Between our shop and the customer's line, the motor's power socket needs protection from dirt and knocks. The fitter pulls the protection off by hand and throws it away, so it must cost next to nothing. One per motor: 6,000 a year.

The socket's flange is 41.3 mm square with 4 mm corners; take its top face as the datum. From it rises a round shell with an external 1 3/8-18 thread, 34.93 mm over the crests, full from 3 to 18 mm up and ending at 19 mm. Four pan-head screws stand on the flange at a 31.75 mm square, 5.6 mm across and 2.4 mm high; they should be covered too. It has to go on with a straight push, without turning, and stay on in transport.

A threaded cap would take time to screw on and a mould core that unscrews. A soft push-on hood needs neither, so this one is moulded in LDPE, which stretches over the thread.

The hood is 42.8 mm square and 23 mm high, with 1 mm walls and a 1.3 mm top, which a shallow round dish, 33 mm across, thins to 1 mm in the middle. It covers the shell and all four screw heads, and its rim stands on the outer edge of the flange.

Inside, a round sleeve 7 mm long hangs from the top. Its bore is 34.53 mm, 0.4 mm under the thread's crests, and it grips about the last 3 mm of full thread. That short grip holds the cover and still lets it go with a pull. The sleeve's mouth flares by 0.4 mm a side to find the shell.

The outer walls have 0.8° of draft, and the top edge is rounded by 1.5 mm.

CAD program (build123d, mm):

```python
"""Power cover."""

from build123d import *

POWER = dict(flange=41.3, holes=31.75, thread=34.93, barrel=31.75, panel=33, cover=42.8, corner=4)  # MS3102A22-22P
COVER_HIGH, COVER_TOP, COVER_WALL, COVER_SLEEVE, COVER_GRIP, COVER_DISH, COVER_DRAFT = 23, 1.3, 1, 7, 0.4, 0.3, 0.8


def outline(corners, plane=Plane.XY):
    """A polygon of corners (x, y) or (x, y, radius)."""
    with BuildSketch(plane) as sketch:
        with BuildLine():
            Polyline(*[c[:2] for c in corners], close=True)
        make_face()
        for x, y, radius in (c for c in corners if len(c) == 3):
            fillet(sketch.vertices().sort_by_distance((x, y, 0))[0], radius)
    return sketch.sketch


def section(corners):
    """Half the section of a round piece, as corners (r, z)."""
    return outline(corners, Plane.XZ)


def taper_pin(points, start, end, r_start, r_end):
    """Drafted round pins along z, one at each point."""
    with BuildPart() as pins:
        with Locations(*[(x, y, (start + end) / 2) for x, y in points]):
            Cone(*((r_start, r_end) if start < end else (r_end, r_start)), abs(end - start))
    return pins.part


socket = POWER

side, grip, under = socket["cover"], (socket["thread"] - COVER_GRIP) / 2, COVER_HIGH - COVER_TOP
with BuildPart() as room:
    with BuildSketch():
        RectangleRounded(side - 2 * COVER_WALL, side - 2 * COVER_WALL, socket["corner"] - COVER_WALL)
    extrude(amount=under, taper=COVER_DRAFT)
    fillet(room.faces().sort_by(Axis.Z)[-1].edges(), 0.5)
with BuildPart() as cover:
    with BuildSketch():
        RectangleRounded(side, side, socket["corner"])
    extrude(amount=COVER_HIGH, taper=COVER_DRAFT)
    fillet(cover.faces().sort_by(Axis.Z)[-1].edges(), 1.5)
    add(room.part, mode=Mode.SUBTRACT)
    low = under - COVER_SLEEVE
    revolve(section([(grip - 0.1, under), (grip, low + 3.6), (grip, low + 0.8), (grip + 0.4, low), (grip + COVER_WALL - 0.1, low), (grip + COVER_WALL + 0.05, under)]), Axis.Z)
    add(taper_pin([(0, 0)], COVER_HIGH, COVER_HIGH - COVER_DISH, grip - 0.5, grip - 1), mode=Mode.SUBTRACT)

result = cover.part
```
